A robot's turning frame needs an end stop that still allows a full turn, so this part tips 30° to either side before it stops the frame. All heights are from its pivot, a horizontal 12 mm coiled spring pin, driven into the base on both sides of the part. A polyurethane sleeve, 30 mm bore, 38 mm outside and 64 mm long, sits round its upper end, whose top is at +80 mm. A lug on the frame strikes the sleeve from +59 mm upward with 18.9 kN, the drive's peak push, and squeezes it against a sloping wall that ends at +45 mm. From below, a flat sprung plunger 34 mm across pushes up at −10 mm with 62 N, and with 93 N when the part is tipped; it must stand the part upright again. The pocket is 39 mm wide along the pivot at its narrowest and reaches down to −26 mm. It works in workshop dust. 1,200 a year.

The part has to tip freely, right itself, and survive being squeezed between lug and wall. Everything but the pivot hole is round, so it is turned from 42CrMo4 bar, cross-drilled and blackened.

The upper length is 30.4 mm across, which holds the 30 mm sleeve by its own stretch. A shoulder at +16 mm carries the sleeve's lower end. Below it the body is 37.5 mm, just under the sleeve's 38, so the tipped sleeve meets the sloping wall before the steel does.

The foot is flat and lies 10 mm below the pivot. Upright, it rests square on the plunger. Tipped 30°, its edge bears 18.25 × cos 30° − 10 × sin 30° = 10.8 mm to one side, and 93 N there gives 1.0 Nm to raise it. A foot rounded about the pivot would give none.

The hole is drilled 13 mm. One of 12.2 mm would be no free fit on a spring pin: between the walls that hold it, the pin springs open toward its loose size, up to about 12.8 mm, and could grip the part so that it neither tips freely nor rights itself. At 13 mm the hole clears even the loose size by 0.2 mm, and still leaves 3.5 mm of steel below it. The wall backs the part almost up to the lug, so the steel is mostly squeezed and hardly bent.

The part in build123d (millimetres):

```python
"""Stop pin."""

import math
from typing import NamedTuple
from build123d import *

LEAD = 0.5  # lead-in chamfer
PITCH = {3: 0.5, 4: 0.7, 5: 0.8, 6: 1, 8: 1.25, 10: 1.5, 12: 1.75, 14: 2}


class Ring(NamedTuple):
    bore: float
    outer: float
    width: float


STOP_PIVOT_Z = 80
STOP_TOP = 160
STOP_PIVOT_D = 12
STOP_BUFFER = Ring(30, 38, 64)
STOP_FOOT = 10


def front(x, y=0, z=0):
    return Plane((x, y, z), (0, 1, 0), (1, 0, 0))


def outline(corners):
    """A face bounded by straight lines, with a tangent arc at each corner that has a radius."""
    points, ends, edges = [Vector(c[0], c[1]) for c in corners], [], []
    for k, (p, corner) in enumerate(zip(points, corners)):
        radius = corner[2] if corner[2:] else 0
        a, b = (points[k - 1] - p).normalized(), (points[(k + 1) % len(points)] - p).normalized()
        half = math.radians(a.get_angle(b)) / 2
        run = radius / math.tan(half)
        ends.append((p + a * run, p + (a + b).normalized() * (radius / math.sin(half) - radius), p + b * run) if radius else (p,))
    for before, here in zip(ends[-1:] + ends, ends):
        if (here[0] - before[-1]).length > 1e-6:
            edges.append(Edge.make_line(before[-1], here[0]))
        if here[1:]:
            edges.append(Edge.make_three_point_arc(*here))
    return Face(Wire(edges))


def broken(profile, by=LEAD):
    """A turned profile with a lead-in chamfer on each square outside corner."""
    points = [Vector(c[0], c[1]) for c in profile]
    hand = sum(a.cross(b).Z for a, b in zip(points, points[1:] + points[:1]))
    result = []
    for k, (p, corner) in enumerate(zip(points, profile)):
        a, b = p - points[k - 1], points[(k + 1) % len(points)] - p
        if p.X and not corner[2:] and abs(a.dot(b)) < 1e-6 and a.cross(b).Z * hand > 0 and min(a.length, b.length) > 2.5 * by:
            result += [(q.X, q.Y) for q in (p - a.normalized() * by, p + b.normalized() * by)]
        else:
            result.append(corner)
    return result


def stairs(steps, start):
    """One side of a turned profile from its steps, each (diameter, height at which it ends)."""
    return [(d / 2, z) for (d, end), begin in zip(steps, [start, *(s[1] for s in steps)]) for z in (begin, end)]


def stepped(outside, inside=(), start=0):
    """The profile of a shaft or sleeve."""
    return broken(stairs(outside, start) + stairs(inside or [(0, outside[-1][1])], start)[::-1])


def turn(profile, on=Plane.XY, mode=Mode.ADD):
    """A profile revolved about a plane's normal."""
    return revolve(Plane(on.origin, on.x_dir, -on.y_dir) * outline(profile), Axis(on.origin, on.z_dir), mode=mode)


class Cut(NamedTuple):
    """A machined feature. Its plane lies on the finished face and looks at the spindle."""
    kind: str
    name: str
    on: Plane
    size: object
    depth: float
    spots: tuple = ((0, 0),)
    fine: float = 0

    @property
    def pitch(self):
        return self.fine or PITCH[self.size]


def cutter(cut):
    """The room that one feature takes out, at the origin."""
    if isinstance(cut.size, list):
        return Solid.extrude(outline(cut.size), (0, 0, cut.depth if cut.kind == "face" else -cut.depth))
    r, deep = cut.size / 2, -cut.depth
    if cut.kind == "face":
        profile = [(r, 0), (r, cut.depth)]
    elif cut.kind == "tap":
        profile = [(r, 0), (r, deep), (r - cut.pitch / 2, deep), (r - cut.pitch / 2, deep - 2 * cut.pitch)]
    elif cut.kind == "bore":
        profile = [(r + LEAD, 0), (r, -LEAD), (r, deep)]
    else:
        profile = [(r, 0), (r, deep)]
    return Solid.revolve(Plane.XZ * outline([(0, 0), *profile, (0, profile[-1][1])]), 360, Axis.Z)


def machine(cuts):
    """Cuts faces, pockets, bores and drilled, reamed or tapped holes, each at the spots of its pattern."""
    tools = [cut.on.location * Pos(*spot) * tool for cut in cuts for tool in [cutter(cut)] for spot in cut.spots]
    if tools:
        add(tools, mode=Mode.SUBTRACT)


STOP_REACH = STOP_TOP - STOP_PIVOT_Z
STOP_PIN = stepped([(STOP_BUFFER.outer - 0.5, STOP_REACH - STOP_BUFFER.width), (STOP_BUFFER.bore + 0.4, STOP_REACH)], start=-STOP_FOOT)
STOP_PIN_CUTS = [Cut("drill", "pivot hole", front(STOP_BUFFER.outer / 2), STOP_PIVOT_D + 1, STOP_BUFFER.outer + 1)]  # free of the spring pin, which opens to as much as 12.8 inside the part

with BuildPart() as pin:
    turn(STOP_PIN)
    machine(STOP_PIN_CUTS)

result = pin.part
```
